In the steering turret of a small robot vacuum, a vertical shaft drives a level axle through a pair of straight bevel gears. This is the gear on the axle. Distances run along the axle from the point where the two axes cross at 90°.

- Mate: acetal, 20 teeth, module 0.5, pressure angle 20°, 10.6 mm outside diameter. The axle must turn 20/14 times as fast as the shaft, 214 rpm.
- Axle: steel, 2.5 mm, knurled, with a collar face at 3 mm and a thinner end to slide over.
- The turret's wall, at 7.9 mm, takes the outward thrust; its bearing bore is 2.62 mm. Outside it, the wheel on the axle stands 0.3 mm clear of the turret at the axle's height, and 0.23 mm at the top of its flange, where the wall leans out.
- The turret's floor lies 4.6 mm below the axle's centre.
- Torque: 13 mN·m running, 50 mN·m for up to a second when stalled.
- Greased, with some dust. One per robot, 200,000 robots a year.

The speed ratio fixes 14 teeth of module 0.5. PA6 is chosen because it runs better against acetal than acetal on itself, and a moulded gear needs no cutting.

The teeth start at the collar, 3 mm from the crossing, and end at 6.2 mm, past the mate's rim. Their outside is trimmed to 7.8 mm, which leaves 0.7 mm over the turret's floor. A plain hub, 4.4 mm across, carries on to 7.85 mm, so the pinion has 0.05 mm of play toward the wall at the axle's height, and about 0.02 mm at the hub's edge, where the wall leans in, and thrusts on a smooth ring. The 2.46 mm bore presses onto the knurl until the front meets the collar, and that sets the pinion's place on the axle without shims. Alone, it does not set the mesh: toward the crossing the axle can slide 0.23 mm before the wheel meets the turret, and after 0.12 mm the pinion's tips touch the mate's roots. The wheel's designer is therefore asked for a ring 0.22 mm high on each wheel's inner face, 3 mm inside and 4.6 mm outside. It leaves 0.08 mm to the turret at the axle's height and 0.06 mm at the ring's top, where the wall leans out. That stops the axle before the tips touch, and is still more than the pinion's 0.05 mm, so the far wheel's ring stays clear while the pinion takes the outward thrust. On the turret itself, such a ring would lock in the mould. The pinion needs no change to suit it, but until the wheels have the ring, the mesh can bind.

Stalling is the hard case. At the mean pitch radius of 2.9 mm, 50 mN·m makes 17 N on a tooth: 17/(2.8 x 0.41 x 0.3) = about 50 MPa. That is near the limit of moist PA6 and tolerable only because it lasts a second. Running stress is a quarter of it.

The model, in FreeCAD:

```python
"""Bevel pinion. Against the drive axle's collar; its hub bears on the turret's wall."""

import math
import FreeCAD as App
import Part
from FreeCAD import Vector

WALL = 1.2
SHAFT_D = 2
PRESS_D = 1.96
AXLE_D = 2.5
THRUST_PLAY = 0.05
SEAT_CHAMFER = 0.15
MODULE, PRESSURE, TOOTH_PLAY = 0.5, 20, 0.06
BEVEL_TEETH = 20
AXLE_TEETH = 14
BOX_W = 18.2
PINION_FRONT = 3
PINION_BACK = 6.2


def polar(r, angle, z):
    return Vector(r * math.cos(math.radians(angle)), r * math.sin(math.radians(angle)), z)


def spline(points):
    curve = Part.BSplineCurve()
    curve.interpolate(points)
    return curve.toShape()


def hole(d, z0, z1, lead_in):
    """A cored hole from its chamfered mouth at z0 to z1."""
    mouth = Part.makeCone(d / 2 + lead_in, d / 2, lead_in, Vector(0, 0, z0))
    bore = Part.makeCylinder(d / 2, z1 - z0 - lead_in, Vector(0, 0, z0 + lead_in))
    return mouth.fuse(bore)


def flank(teeth, shift=0.0, play=TOOTH_PLAY):
    """An involute flank from root to tip, as (radius, half the tooth's angle)."""
    pitch, pressure = MODULE * teeth / 2, math.radians(PRESSURE)
    base, root, tip = pitch * math.cos(pressure), pitch + MODULE * (shift - 1.25), pitch + MODULE * (shift + 1)
    involute = lambda a: math.tan(a) - a
    half = (MODULE * (math.pi / 2 + 2 * shift * math.tan(pressure)) - play) / (2 * pitch) + involute(pressure)
    return [(r, math.degrees(half - involute(math.acos(min(base / r, 1))))) for r in (root + (tip - root) * k / 5 for k in range(6))]


def toothed(teeth, side, z):
    """A gear's outline at height z from one flank, with a tooth on +x."""
    edges = []
    for k in range(teeth):
        at = 360 * k / teeth
        rising = [polar(r, at - a, z) for r, a in side]
        falling = [polar(r, at + a, z) for r, a in side[::-1]]
        edges += [
            spline(rising),
            Part.makeLine(rising[-1], falling[0]),
            spline(falling),
            Part.makeLine(falling[-1], polar(side[0][0], at + 360 / teeth - side[0][1], z)),
        ]
    return Part.Wire(edges)


def bevel_teeth(teeth, mate, front, back):
    """Straight bevel teeth about z with their apex at the origin, between two heights."""
    cone = math.atan2(teeth, mate)
    pitch, height = MODULE * teeth / 2 / math.cos(cone), MODULE * mate / 2
    side = [(r * math.cos(cone) / (height - (r - pitch) * math.sin(cone)), a / math.cos(cone)) for r, a in flank(teeth / math.cos(cone))]
    outlines = [toothed(teeth, [(r * z, a) for r, a in side], z) for z in (front, back)]
    blank = Part.makeCylinder(MODULE * (teeth / 2 + math.cos(cone)), 4 * back, Vector(0, 0, -2 * back))
    return Part.makeLoft(outlines, True, True).common(blank)


end = BOX_W / 2 - WALL - THRUST_PLAY
pinion = bevel_teeth(AXLE_TEETH, BEVEL_TEETH, PINION_FRONT, PINION_BACK)
pinion = pinion.fuse(Part.makeCylinder(4.4 / 2, end - PINION_BACK, Vector(0, 0, PINION_BACK)))
pinion = pinion.cut(hole(AXLE_D - SHAFT_D + PRESS_D, PINION_FRONT, end, SEAT_CHAMFER))

result = pinion
Part.show(result)
```
